On top of a toy robot's head, the two ends of its 1.5 mm skin meet in a seam, and this piece covers the joint and steadies the antenna. Take the middle of the head's top as datum, with x across and y along the seam. The flat there is 24 mm in x and 39 mm in y. The antenna is a plate 2.5 mm thick in y; its 6 mm wide tab goes down through the datum, and its 9.2 mm wide foot rests on this piece. Two 2.2 mm tapping screws, 9.5 mm long with 4.2 mm heads, come from above at (5, -6.3) and (-5, 6.3) and bite in the skin and a 2.5 mm plate below it. If a child lifts the robot by the antenna, the pull is 1.6 N. Yearly quantity: 10,000.

The job is to clamp both ends of the skin, so the piece has to bridge the seam with a screw on each side. Flat 2.5 mm plywood does that, printed and then cut by laser.

The body is 17 x 19 mm, which leaves at least 2 mm of wood between the screw holes and the edge. A 10 mm wide strip runs on to 24 mm along the seam and covers more of it. Both fit on the flat, clear of the head's curved corners, and have 3 mm radii.

The screws pass freely through 2.3 mm holes, so they pull the base down instead of threading into it. They go through 2.5 mm here and 4 mm of skin and plate, and their tips end inside the head. The antenna's slot is 5.8 x 2.65 mm: its 6 mm tab presses in by 0.2 mm, and the width takes thick ply.

The model, in build123d:

```python
"""Antenna base."""

from build123d import *

T = 2.5  # laser ply
GRIP = 0.2  # a pressed tab is so much longer than its slot, twice the laser's scatter
SLOT = T + 0.15  # a slot's width across the ply, whose thickness varies by 6 %
CLEAR = 2.3  # a 2.2 screw passes
CAP_W, CAP_L, CAP_R, CAP_NOSE = 17, 19, 3, (10, 24)
CAP_SCREWS = [(5, -6.3), (-5, 6.3)]
ANTENNA_TAB = 6

with BuildPart() as base:
    with BuildSketch():
        RectangleRounded(CAP_W, CAP_L, CAP_R)
        RectangleRounded(*CAP_NOSE, CAP_R)
        Rectangle(ANTENNA_TAB - GRIP, SLOT, mode=Mode.SUBTRACT)
        with Locations(*CAP_SCREWS):
            Circle(CLEAR / 2, mode=Mode.SUBTRACT)
    extrude(amount=T)

result = base.part
```
